- Ties the six arm roots of a spraying drone together from above and carries the flight controller.
- Datum: centre of the drone, arms every 60 degrees from +x.
- Lies on the arms' flat tops. Two M5 bolts an arm, at radii 100 and 150 mm; one M3 canopy screw an arm at radius 160.
- The body's wall starts at radius 167 on each arm line.
- Flight controller: M3 holes on a 45 mm square.
- Hands and tools must reach a power board underneath: a motor plug in front of each arm's inner end (radius 88), fuses on the x axis from radius 30 outward, and lug screws at x = ±12, y = -30.
- Load: 95 N m bending at each root, shared with a ribbed body whose lower edge lies 68 mm below this part.
- Damp, closed bay. 3,000 a year.

The bending becomes a pull along this part and a push in the body's ribs. Under the arm these fill the lowest 28 mm of the 68, so the push acts about 54 mm below this part, and the pull is 95 N m / 54 mm = 1.8 kN at each arm. That settles on flat sheet, 6061-T6, 2 mm thick. A 20 mm tongue on each arm has (20 - 5.3) x 2 = 29 mm2 left at a bolt hole, so the stress there is 60 MPa.

The tongues run into a closed ring, where the pulls of opposite arms balance. Inside it, six windows open over the motor plugs. The two on the x axis reach further in over the fuses, and the two at the front over the lug screws. What remains is a hub with the controller's holes and six spokes about 10 mm wide.

All corners of outline and windows are rounded to R4, because the ring is most highly stressed there; I estimate about 100 MPa, to be tested. The blank is laser-cut in one pass with no bends, then brushed and anodised.

The part in build123d (millimetres):

```python
"""Deck. The top chord of the body: a ring with a tongue on each arm, and a hub for the flight controller."""

import math
from build123d import *

ARMS = 6
ARM_ANGLES = [360 / ARMS * k for k in range(ARMS)]
CLEARANCE = {2.2: 2.5, 2.9: 3.2, 3: 3.4, 4: 4.5, 5: 5.3}
ARM_BOLTS = (100, 150)
CANOPY_SCREW_R = 160
DECK_R, DECK_T, DECK_TONGUE, DECK_END, DECK_ROUND, DECK_HOLES = 120, 2, 20, 165, 4, 45
WINDOW_OUTSIDE, WINDOW_PLAIN, WINDOW_FUSE, WINDOW_TERMINAL = [(66, -32), (84, 0), (66, 32)], [(36, 15), (36, -15)], [(30, 11.5), (30, -11.5)], [(36, 15), (36, 2), (24, 2), (24, -8)]


def tan(degrees):
    return math.tan(math.radians(degrees))


def oblong(x0, x1, y0, y1):
    return [(x0, y0), (x1, y0), (x1, y1), (x0, y1)]


def at_arm(points, angle):
    return [tuple(Vector(p).rotate(Axis.Z, angle))[:2] for p in points]


DECK_NECK = DECK_R - DECK_TONGUE / 2 * tan(30)
DECK_OUTLINE = [p for angle in ARM_ANGLES for p in at_arm(oblong(DECK_NECK, DECK_END, -DECK_TONGUE / 2, DECK_TONGUE / 2), angle)]
WINDOW_INSIDES = [WINDOW_FUSE, WINDOW_PLAIN, WINDOW_PLAIN, WINDOW_FUSE, [(x, -y) for x, y in WINDOW_TERMINAL[::-1]], WINDOW_TERMINAL]
DECK_WINDOWS = [at_arm(inside + WINDOW_OUTSIDE, angle) for inside, angle in zip(WINDOW_INSIDES, ARM_ANGLES)]
DECK_ARM_HOLES = [*[(r, CLEARANCE[5]) for r in ARM_BOLTS], (CANOPY_SCREW_R, CLEARANCE[3])]

with BuildPart() as deck:
    with BuildSketch() as plan:
        Polygon(*DECK_OUTLINE, align=None)
        for window in DECK_WINDOWS:
            Polygon(*window, align=None, mode=Mode.SUBTRACT)
        fillet(plan.vertices(), DECK_ROUND)
        for r, d in DECK_ARM_HOLES:
            with PolarLocations(r, ARMS):
                Circle(d / 2, mode=Mode.SUBTRACT)
        with GridLocations(DECK_HOLES, DECK_HOLES, 2, 2):  # the 45 mm square pattern of a flight controller
            Circle(CLEARANCE[3] / 2, mode=Mode.SUBTRACT)
    extrude(amount=DECK_T)

result = deck.part
```
